We need the insert that seals a sliding 6 mm rod in a pneumatic conveyor's body and joins it to an air port. Flutes in the rod pass under the seal at one point of the stroke and let air through.

All depths are from the body's end face. The bore starts with an M15 x 1 thread, 9.5 deep, stays 14 mm wide to 11.5, narrows at 30 degrees to the axis, then runs at 13 mm to a flat floor at 36.5. A 6.6 mm hole continues beyond. An air port opens in the bore's wall at 28; there the bore is widened to 13.8 mm over a length of 3.5, with sloping flanks, so that no O-ring is cut.

The rod moves 25 mm, 120 times a minute, in oily surroundings with metal dust. Its seal is a PTFE slipper ring on an O-ring, housing 10.9 x 2.2 mm, which bears a gap of 0.4 mm a side. It must sit against the floor. A 6 x 10 x 3 pneumatic wiper with a sealing lip keeps dirt out and holds in the air from the port. Pressure is 6 bar. The toolroom must be able to change all seals with hand tools. 1,200 a year.

All the seals sit on or in one turned aluminium piece, so they are fitted on the bench and come out together. It is anodised black.

- Length is 36.3 mm. It bottoms on the bore's floor with its face 0.2 below the body's, and the floor closes the open seal housing at its inner end.
- The first 7.5 mm carries the M15 x 1 thread; the rest is 12.9 mm, a slip fit in 13.
- A 3.5 mm wide groove lines up with the air port, and a 2.5 mm cross hole leads from it to the rod. An O-ring groove on each side is 1.2 deep in the bore for a 1.5 mm cord, a squeeze of 20 %.
- The 6.6 mm bore leaves 0.3 mm round the rod, inside the seal's 0.4.
- The wiper snaps into a groove behind the mouth.
- A 2 mm slot across the face takes a driver.

The part in FreeCAD (millimetres):

```python
"""Trip gland. Its origin is on its outer face, 0.2 inside the body's end face; z runs into the bore."""

import math
import FreeCAD as App
import Part
from FreeCAD import Vector

# Grooves are (diameter of the floor, where it starts, width)
M15_FINE_D = 15
THREAD_LEAD = 0.7  # chamfer at the start of a thread
SLIP = 0.1  # play of a spigot that only carries a seal
CORD_GROOVE = 2
CORD_DEPTH = 1.2
BODY_L = 145
END = BODY_L / 2
ROD_D = 20
TRIP_D, TRIP_BORE, TRIP_ROOM = 6, 13, 6.6
TRIP_PORT_DEPTH = 28
TRIP_BORE_DEPTH = 36.5
TRIP_GLAND_L, TRIP_GLAND_THREAD_L, TRIP_GLAND_HOLE = 36.3, 7.5, 2.5
TRIP_GLAND_SLOT_W, TRIP_GLAND_SLOT_DEPTH = 2, 1.3
TRIP_GLAND_X, TRIP_PORT_X = TRIP_BORE_DEPTH - TRIP_GLAND_L - END, TRIP_PORT_DEPTH - END
TRIP_GLAND_OUTLINE = [(M15_FINE_D, 0, THREAD_LEAD), (M15_FINE_D, TRIP_GLAND_THREAD_L, THREAD_LEAD),
                      (TRIP_BORE - SLIP, TRIP_GLAND_THREAD_L), (TRIP_BORE - SLIP, TRIP_GLAND_L, 0.3)]
TRIP_PORT_Z, TRIP_PORT_W, TRIP_RING_PITCH = TRIP_PORT_X - TRIP_GLAND_X, 3.5, 8
TRIP_GROOVE_D = TRIP_BORE - 2 * CORD_DEPTH
TRIP_PORT_GROOVE = (TRIP_GROOVE_D, TRIP_PORT_Z - TRIP_PORT_W / 2, TRIP_PORT_W)
TRIP_RING_GROOVES = [(TRIP_GROOVE_D, TRIP_PORT_Z + (side * TRIP_RING_PITCH - CORD_GROOVE) / 2, CORD_GROOVE) for side in (-1, 1)]
TRIP_WIPER_WINDOW, TRIP_WIPER_Z = 8, 2.2
TRIP_WIPER_GROOVE = (10, TRIP_WIPER_Z, 3.2)
TRIP_SEAL_D, TRIP_SEAL_W = 10.9, 2.2  # the housing of a PTFE slipper seal for a 6 mm rod, which bears a gap of 0.4 a side


def corners(outline):
    """An outline with its chamfers drawn out, without the end points on the axis."""
    points, out = [(0, outline[0][1]), *outline, (0, outline[-1][1])], []
    for before, (d, z, *size), after in zip(points, points[1:], points[2:]):
        if not size:
            out.append((d, z))
            continue
        for other in (before, after):
            run = math.hypot((other[0] - d) / 2, other[1] - z)
            out.append((d + (other[0] - d) * size[0] / run, z + (other[1] - z) * size[0] / run))
    return out


def turned(points):
    """The half section through these (diameter, z) points, revolved about z."""
    profile = [Vector(d / 2, 0, z) for d, z in points]
    face = Part.Face(Part.makePolygon(profile + profile[:1]))
    return face.revolve(Vector(0, 0, 0), Vector(0, 0, 1), 360)


def turned_solid(outline):
    return turned([(0, outline[0][1]), *corners(outline), (0, outline[-1][1])])


def groove_ring(groove, to_d):
    """A square groove from its floor to the given diameter."""
    d, z, width = groove
    far = z + width
    return turned([(d, z), (to_d, z), (to_d, far), (d, far)])


def bore(at, along, outline):
    """A stepped hole from z = at, up or down; its outline is (diameter, depth) from the mouth."""
    return turned_solid([(d, at + along * depth) for d, depth in outline])


def driver_slot(width, depth, length):
    """A driver slot across the end at z = 0."""
    return Part.makeBox(length + 2, width, depth, Vector(-(length + 2) / 2, -width / 2, 0))


def mouth(d, size):
    return [(d + 2 * size, 0), (d, size)]


UP, DOWN = 1, -1


def cross_hole(d, z):
    return Part.makeCylinder(d / 2, ROD_D, Vector(-ROD_D / 2, 0, z), Vector(1, 0, 0))


gland = turned_solid(TRIP_GLAND_OUTLINE)
for groove in (*TRIP_RING_GROOVES, TRIP_PORT_GROOVE):
    gland = gland.cut(groove_ring(groove, M15_FINE_D))
gland = gland.cut(bore(0, UP, [*mouth(TRIP_WIPER_WINDOW, 0.3), (TRIP_WIPER_WINDOW, TRIP_WIPER_Z), (TRIP_ROOM, TRIP_WIPER_Z), (TRIP_ROOM, TRIP_GLAND_L)]))
gland = gland.cut(groove_ring(TRIP_WIPER_GROOVE, TRIP_D))
gland = gland.cut(bore(TRIP_GLAND_L, DOWN, [*mouth(TRIP_SEAL_D, 0.2), (TRIP_SEAL_D, TRIP_SEAL_W)]))
gland = gland.cut(cross_hole(TRIP_GLAND_HOLE, TRIP_PORT_Z))
gland = gland.cut(driver_slot(TRIP_GLAND_SLOT_W, TRIP_GLAND_SLOT_DEPTH, M15_FINE_D))

result = gland.removeSplitter()
Part.show(result)
```
